An upright wooden axle is a hollow square box, with two crank plates pressed round its upper end. Above the cranks it needs a journal for its upper bearing, and this part carries that journal.

- Datum: the top face of the upper crank, flush with the end of the box.
- The box is 4 x 4 mm inside and open at the top. The cranks surround it down to 6.6 mm below the datum.
- The journal is a 3 mm thick disc that must sit from 3.2 to 6.2 mm above the datum. Its hole is 6.8 x 3.9 mm.
- The bearing pushes the disc sideways with up to 18 N.
- The disc turns with the axle, so it must not slip on this part.
- Pressed in from above by hand, and it must not sink in too far. 3,000 a year.

A stepped strip does it all. The stem is 4 mm wide and fills the box; the head is 7 mm wide, stops on the end of the box and so sets the height. The head rises 6.2 mm, flush with the top of the disc, and its flat section turns the disc.

The stem goes 13 mm down. That is 6.4 mm past the cranks, so it is also held where only the box surrounds it and can't rock in its mouth.

The box is 4 mm square inside, so the part is cut by laser from 4 mm birch plywood. The grain runs along the axle. The disc's middle is 4.7 mm above the step, where the bearing's push bends the stem by 18 x 4.7 / (4 x 4² / 6) = 8 MPa, about an eighth of its strength. Both ends have a 0.5 mm lead-in.

The model, in CadQuery:

```python
"""Axle core. Drawn along its height: x runs up the axle, and the datum is at x = CRANK_OVER = 47.8.

There the head stands on the end of the box; it carries the upper journal.
"""

import cadquery as cq

T = 3
T_THICK = 4                     # the sheet that this part is cut from
PLAY = 0.2                      # between neighbouring layers, as much as the sheet's thickness strays
SEAT = T / 2 + 1.5 * PLAY       # the middles of the two cranks lie this far above and below CRANK_W
LEAD = 0.5                      # lead-in of pegs and tabs
DECK_W = 52.5
AXLE_HEAD = 7
CORE_L = 13
CRANK_W = 44.5
CRANK_OVER = CRANK_W + SEAT + T / 2


def both_edges(half):
    return [*half, *[(x, -y) for x, y in reversed(half)]]


foot, top, core, head = CRANK_OVER - CORE_L, DECK_W + T / 2, T_THICK / 2, AXLE_HEAD / 2
result = (
    cq.Workplane("XY")
    .polyline(both_edges([
        (foot, core - LEAD), (foot + LEAD, core), (CRANK_OVER, core),
        (CRANK_OVER, head), (top - LEAD, head), (top, head - LEAD),
    ]))
    .close()
    .extrude(T_THICK / 2, both=True)
)
```
